- Holds the turning shaft of a robot's tool point, left or right. One part should serve both sides.
- Datum: the mounting plate's outer face, z = 0, on the shaft's axis.
- Plate: three 3.4 mm holes on a 41 mm circle. Servo screw heads, 1.4 high, reach a radius of 16.
- Servo coupling: 22 across, up to z = 7.5. A 3 mm pin at z = 4 sticks out of it to a radius of 14.
- The pin must stop the shaft 5° beyond each end of a 150° range. The range's middle lies 45° from the point midway between two of the plate's holes, to opposite sides left and right.
- Shaft: 12 mm in two 6801 bearings (12 x 21 x 5), then 20 mm. The outer bearing arrives on the shaft.
- A side cover, inner face at z = 19, has a 39 mm hole. The tool's body starts at z = 36.
- Loads: 77 N sideways at z = 51, when the robot drives its tool against a wall until the tracks slip; 3 N m on the stop. Dust outside.

Bearings, coupling and seal share one axis, so I turn the housing from 6061 bar in line with it. A 48 mm flange takes the screws, and a 38 mm nose passes through the cover and ends at z = 26.

Inside, a recess 33 across and 2 deep clears the screw heads, and a 23 mm bore clears the coupling. The bearings sit at z = 10.5 and 18, on either side of a 2.5 mm web. Their middles are only 7.5 apart, so 77 N at the tool puts 77 × 38 / 7.5 = 390 N on the outer one; a 6801 stands about 1 kN. The inner seat is a press fit. The outer one is 0.03 mm loose, for retaining compound, because that bearing slides in with the shaft. A 28 mm recess at the end takes a felt ring.

The stop is a milled pocket, 6.5 deep, that lets the pin swing 80° each way. Six M3 threads, in two sets of three, set the same part for left or right. Anodising is masked at the fits.

The part in FreeCAD (millimetres):

```python
"""Shoulder housing."""

import math
import FreeCAD as App
import Part
from FreeCAD import Vector

Z = Vector(0, 0, 1)
SIDES = (-1, 1)
THIN = 1.5
PITCH = {2: 0.4, 2.5: 0.45, 3: 0.5, 4: 0.7, 5: 0.8}  # ISO 261 coarse threads
BEARINGS = {"608": (8, 22, 7), "6801": (12, 21, 5), "6804": (20, 32, 7)}  # ISO 15: bore, outside, width
LEAD_IN = 0.4
RING_PRESS = 0.012
GLUE_GAP = 0.03


def seat(name, press=RING_PRESS):
    """Bore and depth that hold a bearing's outer ring. Shafts are nominal: an ISO 492 bore is up to 0.008 under, a light press."""
    return BEARINGS[name][1] - press, BEARINGS[name][2]


WALL_X = 95
HORN_T = 2
COUPLER_T = 7
STOP_PIN = (3, 8)
STOP_PIN_R = (6, 14)
HOUSING_D, HOUSING_PCD, SHOULDER_END_X, SHOULDER_NOSE_D = 48, 41, 124, 38
SERVO_SCREW_ROOM = (33, 2)
SHOULDER_CAVITY = (23, 10.5)
FELT = (28, 2.5)
SHOULDER_RANGE = (-30, 120)
SHOULDER_OVERRUN = 5


def polar(r, angle):
    return Vector(r * math.cos(math.radians(angle)), r * math.sin(math.radians(angle)), 0)


def circle(pcd, count, start=0):
    return [polar(pcd / 2, start + 360 * k / count) for k in range(count)]


HOUSING_THREAD = 7.5


def drilled(d, point, way, depth):
    """Blind hole that ends in a 118 degree point."""
    hole = Part.makeCylinder(d / 2, depth, point, way)
    return hole.fuse(Part.makeCone(d / 2, 0, 0.3 * d, point + way * depth, way))


def tapped(size, point, way, depth):
    """Blind thread, drilled three pitches deeper."""
    drill = drilled(size - PITCH[size], point, way, depth + 3 * PITCH[size])
    return drill.fuse(Part.makeCylinder(size / 2, depth, point, way))


def turned_outline(outside, inside, z=0, edge=LEAD_IN):
    """Half section (r, z) from steps (diameter, length), counted up from z; outer corners are chamfered, but not beside narrow grooves."""
    walls = []
    for steps in (outside, inside):
        walls.append([])
        at = z
        for d, length in steps:
            walls[-1] += [Vector(d / 2, at, 0), Vector(d / 2, at + length, 0)]
            at += length
    ring, points = walls[0] + walls[1][::-1], []
    for a, b, c in zip(ring[-1:] + ring[:-1], ring, ring[1:] + ring[:1]):
        sharp = (b - a).cross(c - b).z > 0 and b.x > 0 and min((b - a).Length, (c - b).Length) >= 2 * edge
        points += [b + (a - b).normalize() * edge, b + (c - b).normalize() * edge] if sharp else [b]
    return [(p.x, p.y) for p in points]


def turn(outline):
    points = [Vector(r, 0, z) for r, z in outline]
    section = Part.Face(Part.makePolygon(points + points[:1]))
    return section.revolve(Vector(0, 0, 0), Z, 360)


def stop_arc(half, z, depth):
    """The pocket that a coupler's stop pin swings in, half to each side of +x; the pin lies flat against its ends."""
    reach = STOP_PIN_R[1] + 0.5
    r = STOP_PIN[0] / 2
    left, right = polar(reach, half), polar(reach, -half)
    outer_left, outer_right = polar(reach + r, half), polar(reach + r, -half)
    side_left, side_right = polar(r, half + 90), polar(r, -half - 90)
    pocket = Part.Wire([
        Part.Arc(outer_right, Vector(reach + r, 0, 0), outer_left).toShape(),
        Part.Arc(outer_left, left + polar(r, half + 45), left + side_left).toShape(),
        Part.LineSegment(left + side_left, side_left).toShape(),
        Part.Arc(side_left, Vector(-r, 0, 0), side_right).toShape(),
        Part.LineSegment(side_right, right + side_right).toShape(),
        Part.Arc(right + side_right, right + polar(r, -half - 45), outer_right).toShape(),
    ])
    return Part.Face(pocket).extrude(Z * depth).translated(Z * z)


WALL_OUT = WALL_X + THIN
SHOULDER_FOOT = WALL_OUT + THIN
SHOULDER_L = SHOULDER_END_X - SHOULDER_FOOT
SHOULDER_WEB = SHOULDER_L - SHOULDER_CAVITY[1] - 2 * BEARINGS["6801"][2] - FELT[1] - 0.5
SHOULDER_HOUSING = turned_outline([(HOUSING_D, 13), (SHOULDER_NOSE_D, SHOULDER_L - 13)],
                                  [SERVO_SCREW_ROOM, (SHOULDER_CAVITY[0], SHOULDER_CAVITY[1] - SERVO_SCREW_ROOM[1]), seat("6801"), (18, SHOULDER_WEB), (seat("6801", -GLUE_GAP)[0], BEARINGS["6801"][2] + 0.5), FELT])
SHOULDER_MIDDLE, SHOULDER_SWING = sum(SHOULDER_RANGE) / 2, (SHOULDER_RANGE[1] - SHOULDER_RANGE[0]) / 2 + SHOULDER_OVERRUN
SHOULDER_TAPS = [p for s in SIDES for p in circle(HOUSING_PCD, 3, 60 + s * SHOULDER_MIDDLE)]  # one set for each hand
STOP_DEPTH = HORN_T + (COUPLER_T + STOP_PIN[0]) / 2 + 1


def make_shoulder_housing():
    housing = turn(SHOULDER_HOUSING)
    housing = housing.cut(stop_arc(SHOULDER_SWING, 0, STOP_DEPTH - THIN))
    for p in SHOULDER_TAPS:
        housing = housing.cut(tapped(3, p, Z, HOUSING_THREAD))
    return housing.removeSplitter()


result = make_shoulder_housing()
Part.show(result)
```
